This piece is the last resort when a robot's elbow runs away: it must catch a turning lug in either direction and soak up 7.5 J without passing on much more than 1.2 kN.

Datum is the elbow axis and the aluminium floor of the arm; x points to the shoulder. Two M4 threads in the floor lie at x = 60.5, y = ±6. The lug, also aluminium, occupies heights 0.5 to 5.5 mm. Its end is a radius of 3.5 centred 45.5 mm from the axis, and its flanks taper outwards by 9 degrees a side. Contact should come when the lug's centreline is 14 degrees from x, on either side. The lug's hub has a radius of 34 mm. A pulley rim of radius 43.5 turns above, from height 5.5 up.

After a hit, a technician should be able to set it back. It sits in dry, clean air. Yearly need: 200.

To limit the force, the stop slides. It is a plate clamped by two M4 screws through one long slot, and slips at about 1.2 kN with 1.5 N m on each screw. The energy then takes 7.5 / 1.2 = 6.3 mm. The slot, 4.5 mm wide and 28 mm between end centres, allows 8 mm each way. Afterwards the screws are loosened and the plate is pushed back.

One nose serves both directions. Its flanks stand at 23 degrees, the lug's 14 plus its taper of 9, so they meet the lug flat instead of on a corner. The tip is 39.5 mm from the axis and clears the hub by 5.5 mm.

The plate is 4.76 mm thick, which passes under the rim with 0.7 mm to spare and overlaps the lug by 4.3 mm. Even with the lug pushing at the very tip, 11.5 mm out, 1.2 kN bends the nose's 20.2 mm wide root with only 43 MPa. It is laser-cut from 304, which has no coating to scrape off as it slides, then tumbled and passivated.

The part in build123d (millimetres):

```python
"""Elbow stop. The lug meets the flanks of its nose. With 1.5 N m on its screws it slips along its slot at about 1.2 kN, and takes an overrun at full speed, 7.5 J, in 6 mm.."""

import math
from build123d import *

STOP_T = 4.76
STOP_SCREW_Y = 6
STOP_SLIP = 8
STOP_BAR, STOP_NOSE, STOP_FLANK = (-9.5, 6.5), (-21, 5.2), 23                   # from the slot: the bar's edges, a corner of the nose; the flanks' angle
CLEARANCE = {2.5: 2.9, 3: 3.4, 4: 4.5, 5: 5.5, 6: 6.6, 8: 9}


def rounded_path(corners, closed=True):
    """Lines and arcs through corners (x, y) or (x, y, radius)."""
    points, ends, edges = [Vector(c[:2]) for c in corners], [], []
    for k, (corner, b) in enumerate(zip(corners, points)):
        if len(corner) < 3 or not corner[2]:
            ends.append((b, None, b))
            continue
        back, on = (points[k - 1] - b).normalized(), (points[(k + 1) % len(points)] - b).normalized()
        half = math.radians(back.get_angle(on)) / 2
        run = corner[2] / math.tan(half)
        ends.append((b + back * run, b + (back + on).normalized() * (corner[2] / math.sin(half) - corner[2]), b + on * run))
    for k, (start, middle, end) in enumerate(ends):
        if middle is not None:
            edges.append(Edge.make_three_point_arc(start, middle, end))
        if closed or k + 1 < len(ends):
            edges.append(Edge.make_line(end, ends[(k + 1) % len(ends)][0]))
    return Wire(edges)


def outline(*corners):
    face = Face(rounded_path(corners))
    return face if face.normal_at().Z > 0 else -face


(inner, outer), (tip, half) = STOP_BAR, STOP_NOSE
end, root = STOP_SCREW_Y + STOP_SLIP + 7, half + (inner - tip) * math.tan(math.radians(STOP_FLANK))
with BuildPart() as stop:
    with BuildSketch():
        side = [(outer, end, 2), (inner, end, 2), (inner, root, 2), (tip, half, 1)]
        add(outline(*side, *[(x, -y, r) for x, y, r in side[::-1]]))
        SlotCenterToCenter(2 * (STOP_SCREW_Y + STOP_SLIP), CLEARANCE[4], rotation=90, mode=Mode.SUBTRACT)
    extrude(amount=STOP_T)

result = stop.part
```
